- Filters water through one window of a pool robot's debris basket, and holds back 0.2 mm sand.
- Window: 84 mm high, 73 mm wide at the bottom and 77.4 mm at the top, with one upright side and 2 mm corners.
- The front and rear walls have two each, mirrored about a post 14 mm wide. At the other side it is 9 mm to the next wall, with a corner radius of up to 4 mm.
- Wall: PP, 2 mm. The piece lies on its inside, and water flows outward.
- A clogged basket puts up to 9 kPa across it.
- Rinsed with a garden hose; chlorine and sun.
- 80,000 a year.

Polyester cloth with 150 micron openings stops 0.2 mm sand and stands the pool water. It comes flat off a roll, so I die-cut it.

The outline is the window's own, grown by 3 mm all round for a weld. On the post two neighbours then leave 8 mm between them, and the outer edge stays on the flat wall. Only the PP melts, into the weave. A clogged pane carries about 0.009 x 75 x 84 = 57 N, but the flow presses the cloth onto its frame, so the weld isn't peeled.

Cloth has no handed side. The same blank turned over fits the mirrored window, and one die makes all four.

The part in build123d (millimetres):

```python
"""End mesh."""

from math import radians, tan
from build123d import *

DRAFT = 0.6  # degrees, the least on moulded faces
SKIN = 2.5  # the basket's tapered walls start half of this under BASKET_STEP
BASKET_Y = 40.5
BASKET_W = 200
BASKET_L = 139
BASKET_WALL = 2
BASKET_STEP = 220
BASKET_TAPER = 3
BASKET_LEDGE = 4
PANE_FROM, PANE_TO, PANE_POST, PANE_MARGIN, PANE_R = 124, 208, 14, 9, 2
MESH_T = 0.3
MESH_LAP = 3


def slope(height, angle=DRAFT):
    return height * tan(radians(angle))


def basket_wall(turn):
    """The inner face of the basket's front (0), left (90), rear (180) or right (270) wall, at the middle of its panes; and half the panes' width there."""
    z = (PANE_FROM + PANE_TO) / 2
    less = BASKET_LEDGE + BASKET_WALL + slope(BASKET_STEP - SKIN / 2 - z, BASKET_TAPER)
    across, out = (BASKET_W / 2 - less, BASKET_L / 2 - less)[:: -1 if turn % 180 else 1]
    return Pos(0, BASKET_Y, z) * Rot(0, 0, turn) * Pos(0, out, 0) * Rot(90 - BASKET_TAPER, 0, 0), across - PANE_MARGIN


def pane_corners(turn, grow=0):
    """A wall's window, narrower at the bottom. The front and rear walls have two; this is the one to the right of the post."""
    half, h = basket_wall(turn)[1], (PANE_TO - PANE_FROM) / 2
    lean = slope(h, BASKET_TAPER)
    low, high = (lean - half, -lean - half) if turn % 180 else (PANE_POST / 2, PANE_POST / 2)
    return [(low - grow, -h - grow), (half - lean + grow, -h - grow), (half + lean + grow, h + grow), (high - grow, h + grow)]


def pane_outline(turn, grow=0):
    with BuildSketch() as pane:
        Polygon(*pane_corners(turn, grow), align=None)
        fillet(pane.vertices(), PANE_R)
    return pane.sketch


turn = 0

with BuildPart() as mesh:
    with BuildSketch():
        add(pane_outline(turn, MESH_LAP))
    extrude(amount=MESH_T)

result = mesh.part
```
